Two roller arms on a cultivator are moved together by one screw. This beam joins them and takes the screw's thrust at its middle.

- It runs between two end plates whose inner faces are 1,337 mm apart.
- Two ears, 22 mm to each side of the middle, bring the thrust in: up to 2.1 kN each, about 16° off the direction of the arms.
- On each end plate two M12 nuts, 18 mm across flats, sit 84 mm apart along the arm, one on each side of the beam. They must stay reachable.
- Spring tines swing back underneath, so keep the beam shallow square to the arms.
- Ears and plates are steel.
- Outdoor use, 400 a year.

Treated as simply held at its ends, the beam carries 2.1 kN × 647 mm = 1.36 kNm. Most of this acts along the arms and a little across them, so the section needs strength both ways.

A 50 x 15 mm flat bar would see about 400 MPa, half of it because it is weak across. A rectangular tube of 50 x 40 x 6 mm sees about 130 MPa from the main part and 40 MPa from the cross part, together 170 MPa. In S355 that is about half of yield.

The 50 mm side lies along the arms, in the main direction of the thrust. The 40 mm side keeps the beam shallow above the tines. More than 6 mm stays free between the tube and the nuts' corners.

The tube is sawn square to 1,337 mm, has no holes, and weighs about 9 kg. Ears and end plates are welded on, and the whole is powder coated.

CAD program (CadQuery, mm):

```python
"""Crossbar."""

import cadquery as cq

WIDTH = 1350
PLATE = 8
ARM_GAP = 1.5
ARM_Y = WIDTH / 2 + ARM_GAP
TUBE_W, TUBE_H = 50, 40
TUBE_WALL, TUBE_R = 6, 9
TUBE_L = 2 * (ARM_Y - PLATE)

bore = (
    cq.Workplane("XY")
    .box(TUBE_W - 2 * TUBE_WALL, TUBE_H - 2 * TUBE_WALL, TUBE_L)
    .edges("|Z")
    .fillet(TUBE_R - TUBE_WALL)
)

tube = (
    cq.Workplane("XY")
    .box(TUBE_W, TUBE_H, TUBE_L)
    .edges("|Z")
    .fillet(TUBE_R)
    .cut(bore)
)

result = tube
```
